Keep coolant out of the joint between a servo motor's housing and the cast power box on top. Both faces are flat and milled. Take the joint's middle as datum, x along the shaft.

The joint is 37 mm in x by 35 in y. The housing has a pocket in it, 29 × 17 with corners of 4 mm radius, centred. The box's opening is 18 wide in x and runs from y = −15 to +2.5. Leads pass where the two overlap.

Four M3 screws stand at x = ±15, y = ±13.5. Round each is a metal land of 3 mm radius that runs out to the corner, and the box rests on these, 0.8 mm above the housing's face. The screws may get wet; the inside may not. The housing reaches 110 °C at worst, with oily coolant about. 6,000 a year.

The lands fix the gap at 0.8 mm, so a 1 mm sheet is squeezed by 20% however hard the screws are pulled. NBR stands up to oily coolant, but common grades slowly harden above about 100 °C and lose their squeeze. For a housing at 110 °C the sheet must be a heat-resistant NBR, rated for 120 °C. A flat outline like this is cut on a steel-rule die.

The outside is 36 × 34 mm, 0.5 mm inside the joint's edge all round. Each corner is notched with 3.2 mm radius, 0.2 mm clear of the land, so rubber can't creep under the metal and lift the box. The screws then lie outside the seal and need none of their own.

The window is 22 × 17 mm and shifted 1.5 mm toward −y, because the two openings don't line up. It leaves the leads' way free.

The seal works only where both faces are solid. That strip is about 2 mm wide at the −y edge and 2.8 mm between the housing's pocket and the notches. Those are the places to watch in a spray test.

The model, in CadQuery:

```python
"""Box gasket."""

import cadquery as cq

PAD_W = 35
PAD_L = 37
GASKET_T = 1
LAND_R = 3
BOX_SCREWS = (30, 27)


def box_corners(radius):
    """The four corners of the pad, each rounded about its screw."""
    return (
        cq.Workplane("XY")
        .rarray(*[pitch + 12 - 2 * radius for pitch in BOX_SCREWS], 2, 2)
        .rect(12, 12)
        .extrude(GASKET_T)
        .edges("|Z")
        .fillet(radius)
    )


GASKET = (PAD_L - 1, PAD_W - 1)
GASKET_WINDOW, GASKET_WINDOW_Y, GASKET_NOTCH = (22, 17, 3), -1.5, LAND_R + 0.2

window_w, window_l, window_r = GASKET_WINDOW
window = (
    cq.Workplane("XY")
    .center(0, GASKET_WINDOW_Y)
    .rect(window_w, window_l)
    .extrude(GASKET_T)
    .edges("|Z")
    .fillet(window_r)
)

result = (
    cq.Workplane("XY")
    .rect(*GASKET)
    .extrude(GASKET_T)
    .cut(box_corners(GASKET_NOTCH))
    .cut(window)
)
```
